This is the cylinder and frame of a small sprue gripper at the end of a fast robot arm, so keep it light. We make 300 a year.

Depths are from its top face. A cover seats there, with a 17.9 mm spigot and M3 screws at ±10.5 and ±7.5 from the axis. The piston is 17.94 mm in diameter with a 7.94 mm rod, and moves down 12 mm at 5 bar. Its return spring, 15 mm in outside diameter, fills the depth from 12.5 to 40 mm at rest.

Two side plates, 2.5 mm thick and 28 mm wide, carry the jaws. Their inner faces are 17 mm apart, they start just over 50 mm down, and their M3 screws are at ±9, 56 mm down. The jaws' tails come up to 64.3 mm as they turn. A switch on the rear face senses a magnet in the piston's top; its screw is 8.5 mm off the axis, 43 mm down.

The magnet has to be sensed through the wall, which rules out ordinary steel, and low weight points the same way. I mill the body from 6061-T6 and hard anodise it, 25 µm, because piston seal and rod rub on it.

It is 28 × 22 mm. That leaves 2 mm of wall beside the 18 mm bore, where 5 bar makes only 0.5 × 9 / 2 = 2.3 MPa. The wider direction gives the four M3 threads room in the corners.

The bore is 40 mm deep and its floor carries the spring. Below it an 8 mm hole, 22 mm long, guides the rod. Both are bored in line from the top. A 2 mm hole just above the floor vents the spring's room, so the piston doesn't compress trapped air.

From 50 mm down a neck is milled to 17 mm, which lets the side plates lie flush with the body. It ends 62 mm down, 2.3 mm above the jaws' tails at their highest.

The model, in OpenSCAD:

```openscad
// Gripper body. The origin is on the bore's axis, 10 mm above the body's top face (on top of the cover), so a depth d in the brief is z = -10 - d.

$fn = 96;

EPS = 0.01;
PITCH = 0.5;  // M3
THREAD = 7.5;
LEAD_IN = 0.5;

GRIP_PLATE_T = 10;
GRIP_SCREWS = [for (x = [-10.5, 10.5], y = [-7.5, 7.5]) [x, y]];
GRIP_TOP = -GRIP_PLATE_T;
GRIP_W = 28;
GRIP_D = 22;
GRIP_SHOULDER = -60;
GRIP_NECK = -72;
NECK_D = 17;
GRIP_BORE = 18;
GRIP_FLOOR = -50;
GRIP_ROD = 8;
GRIP_VENT = [-GRIP_W / 2, 0, GRIP_FLOOR + 3];
CHEEK_SCREWS = [for (x = [-9, 9]) [x, -66]];
GRIP_SENSOR_SCREW = [8.5, -53];

// The holes start at the origin and go down along -z.
module drill(diameter, depth) {
    translate([0, 0, -depth])
        cylinder(d = diameter, h = depth + EPS);
}

module countersink(diameter, depth) {
    translate([0, 0, -depth])
        cylinder(r1 = diameter / 2 - depth, r2 = diameter / 2 + EPS, h = depth + EPS);
}

// A reamed or bored hole with its lead-in.
module seat(diameter, depth) {
    drill(diameter, depth);
    countersink(diameter + 2 * LEAD_IN, LEAD_IN);
}

// A blind thread, with the core drilled three pitches deeper.
module tap(size, depth) {
    drill(size, depth);
    drill(size - PITCH, depth + 3 * PITCH);
}

module blank() {
    translate([-GRIP_W / 2, -GRIP_D / 2, GRIP_SHOULDER])
        cube([GRIP_W, GRIP_D, GRIP_TOP - GRIP_SHOULDER]);
    translate([-GRIP_W / 2, -NECK_D / 2, GRIP_NECK])
        cube([GRIP_W, NECK_D, GRIP_SHOULDER - GRIP_NECK + EPS]);
}

difference() {
    blank();

    translate([0, 0, GRIP_TOP]) {
        seat(GRIP_BORE, GRIP_TOP - GRIP_FLOOR);
        drill(GRIP_ROD, GRIP_TOP - GRIP_NECK + EPS);
        for (p = GRIP_SCREWS)
            translate(p) tap(3, THREAD);
    }

    for (p = CHEEK_SCREWS)
        translate([p[0], -NECK_D / 2, p[1]])
            rotate([90, 0, 0]) drill(3, NECK_D + EPS);

    translate([GRIP_SENSOR_SCREW[0], GRIP_D / 2, GRIP_SENSOR_SCREW[1]])
        rotate([-90, 0, 0]) tap(3, THREAD);

    // vents the spring's room
    translate(GRIP_VENT)
        rotate([0, -90, 0]) drill(2, GRIP_W / 2);
}
```
